This plate fills the 6 mm between a vacuum door's back and the chamber, and seals to both window and chamber. Datum: the window's centre; x right, z up, seen from the front. The door is 112 mm high and has M3 threads at x ±65, z ±25 and at x 0 and ±42, z ±52. Its glass stands 0.4 mm off the plate and covers 120 x 97 mm. Behind, the chamber's opening is 106 x 84 mm, R5, with a 3.5 mm O-ring on a line of 116 x 94 mm. The latch turns about x −75, z 3. Its hub is 13 mm across, and its pawl's flanks, 4.9 mm from that axis, need an edge to stop on. At x = 74 another part begins. Vacuum presses the plate on the chamber with 1.1 kN. Oxygen plasma; 60 a year.

Both faces seal, so I mill the plate from 6061 and leave it bare and washed. It is 140 x 112 x 6 mm, with the chamber's 106 x 84 mm opening repeated in it.

The glass's ring lies in a groove in the front face, on a line of 113 x 91 mm. For a 3.5 mm cord it is 4.6 mm wide and 2.25 mm deep. With the 0.4 mm gap the cord is squeezed to 2.65 mm, or 24%. The back stays flat for the chamber's ring.

Ten M3 screws are countersunk from the back, so nothing keeps the plate off the chamber. All lie outside both sealing lines and cannot leak.

The left edge is at x = −70, 5 mm from the latch's axis, and stops the pawl's flanks with 0.1 mm to spare. A 15 mm diameter relief there clears the hub by 1 mm.

The model, in build123d:

```python
"""Door seal plate. The pane seals on its front face, the chamber's ring on its back."""

from build123d import *

RIGHT = (1, 0, 0)
BACK = (0, 1, 0)
FRONT = (0, -1, 0)
UP = (0, 0, 1)
RISES = (Align.CENTER, Align.CENTER, Align.MIN)
CUT = Mode.SUBTRACT
SIDES = (-1, 1)
CLEAR = {2: 2.2, 3: 3.4, 4: 4.5, 5: 5.5, 6: 6.6, 8: 9}
GROOVE = {1.5: (2, 1.15), 2: (2.7, 1.55), 2.5: (3.3, 1.95), 3: (3.9, 2.3), 3.5: (4.6, 2.65)}  # cord: width, squeezed height
MOUTH = (106, 84)
MOUTH_R = 5
MOUTH_RING = (113, 91, 8.5)
MOUTH_CORD = 3.5
DOOR_H = 112
DOOR_PANE_GAP = 0.4
SEAL_PLATE_W, SEAL_PLATE_T = 140, 6
SEAL_PLATE_SCREWS = [(a * 65, b * 25) for a in SIDES for b in SIDES] + [(x, s * 52) for x in (-42, 0, 42) for s in SIDES]
LATCH_X, LATCH_Z = -75, 3
PAWL_RELIEF = 15


def at(point, way=UP, across=None):
    """A place whose z axis points along way and whose x axis points along across."""
    return Location(Plane(point, across or (BACK if abs(tuple(way)[0]) > 0.9 else RIGHT), way))


def boss(points, way, d, length, mode=Mode.ADD):
    with Locations(*[at(p, way) for p in points]):
        Cylinder(d / 2, length, align=RISES, mode=mode)


def drill(points, way, d, depth):
    boss(points, way, d, depth, CUT)


def countersink(points, way, d, depth):
    """Clearance holes for ISO 10642 heads."""
    drill(points, way, CLEAR[d], depth)
    with Locations(*[at(p, way) for p in points]):
        Cone(1.12 * d, d / 2, 0.62 * d, align=RISES, mode=CUT)


def slab(place, size, thickness, mode=Mode.ADD):
    """A rounded rectangle (width, height, radius), raised along the z axis of place."""
    with BuildSketch(Plane(place)) as outline:
        RectangleRounded(*size)
    extrude(outline.sketch, amount=thickness, mode=mode)


def pocket(place, size, depth):
    slab(place, size, depth, CUT)


def grown(size, by):
    return size[0] + 2 * by, size[1] + 2 * by, size[2] + by


def cord_groove(place, line, cord, gap=0.0):
    """A face groove on a rounded rectangle, cut along the z axis of place; gap: how far the mate stands off."""
    width, height = GROOVE[cord]
    with BuildSketch(Plane(place)) as outline:
        RectangleRounded(*grown(line, width / 2))
        RectangleRounded(*grown(line, -width / 2), mode=CUT)
    extrude(outline.sketch, amount=height - gap, mode=CUT)


with BuildPart() as plate:
    slab(at((0, 0, 0), BACK), (SEAL_PLATE_W, DOOR_H, 3), SEAL_PLATE_T)
    pocket(at((0, 0, 0), BACK), (*MOUTH, MOUTH_R), SEAL_PLATE_T)
    drill([(LATCH_X, 0, LATCH_Z)], BACK, PAWL_RELIEF, SEAL_PLATE_T)
    cord_groove(at((0, 0, 0), BACK), MOUTH_RING, MOUTH_CORD, DOOR_PANE_GAP)
    countersink([(x, SEAL_PLATE_T, z) for x, z in SEAL_PLATE_SCREWS], FRONT, 3, SEAL_PLATE_T)

result = plate.part
```
